- Forms the smooth end of a thin aluminium cable tube in a robot joint.
- Datum: the tube's end face. The tube is 12.48 outside, with an 11 mm reamed seat 7 deep.
- Tube and bush are pushed together through a spinning shaft's 14 mm bore at assembly, and the bush comes out at the far end.
- Wires fill a passage of at least 8.5 mm. They twist ±200° and rub over the end all day.
- It must stay in place without attention, with light grease present.
- One per arm, 1,500 arms a year.

Wire insulation rubbing on a metal edge would wear through, so the tube ends in a softer, slippery mouth. Acetal does this and turns cleanly.

The spigot is 11.1 mm in an 11 mm seat. That 0.1 mm of grip holds it without glue or screws. It is 6 mm long, so it never bottoms in the 7 mm seat, and the head closes on the tube's end.

The head is 12.4 mm across, just under the tube, so it follows the tube through the 14 mm bore. It is 3 mm long. The bore is 8.8 mm, which leaves 1.15 mm of wall in the spigot. The mouth has a radius of 1.3 mm. It stops 0.5 mm short of the outside, which has a 0.3 mm chamfer, so the rim is not a knife edge. Spigot and bore are cut in one chucking.

CAD program (CadQuery, mm):

```python
"""Roll bush."""

import cadquery as cq

TUBE = 12.5
BUSH = (8.8, 11)  # in the sleeve's free end: bore and reamed seat
BUSH_SPIGOT, BUSH_HEAD, BUSH_LAND, BUSH_GRIP = 6, 3, 0.5, 0.1
EDGE = 0.3


def bush_shape():
    """The rounded mouth of a cable sleeve"""
    bore, spigot = BUSH[0] / 2, (BUSH[1] + BUSH_GRIP) / 2
    head = (TUBE - 0.1) / 2
    mouth = head - bore - BUSH_LAND
    return (
        cq.Workplane("XZ")
        .moveTo(bore + EDGE, -BUSH_SPIGOT)
        .lineTo(spigot - EDGE, -BUSH_SPIGOT)
        .lineTo(spigot, -BUSH_SPIGOT + EDGE)
        .lineTo(spigot, 0)
        .lineTo(head - EDGE, 0)
        .lineTo(head, EDGE)
        .lineTo(head, BUSH_HEAD - EDGE)
        .lineTo(head - EDGE, BUSH_HEAD)
        .lineTo(bore + mouth, BUSH_HEAD)
        .tangentArcPoint((bore, BUSH_HEAD - mouth), relative=False)
        .lineTo(bore, -BUSH_SPIGOT + EDGE)
        .close()
        .revolve(360, (0, 0, 0), (0, 1, 0))
    )


result = bush_shape()
```
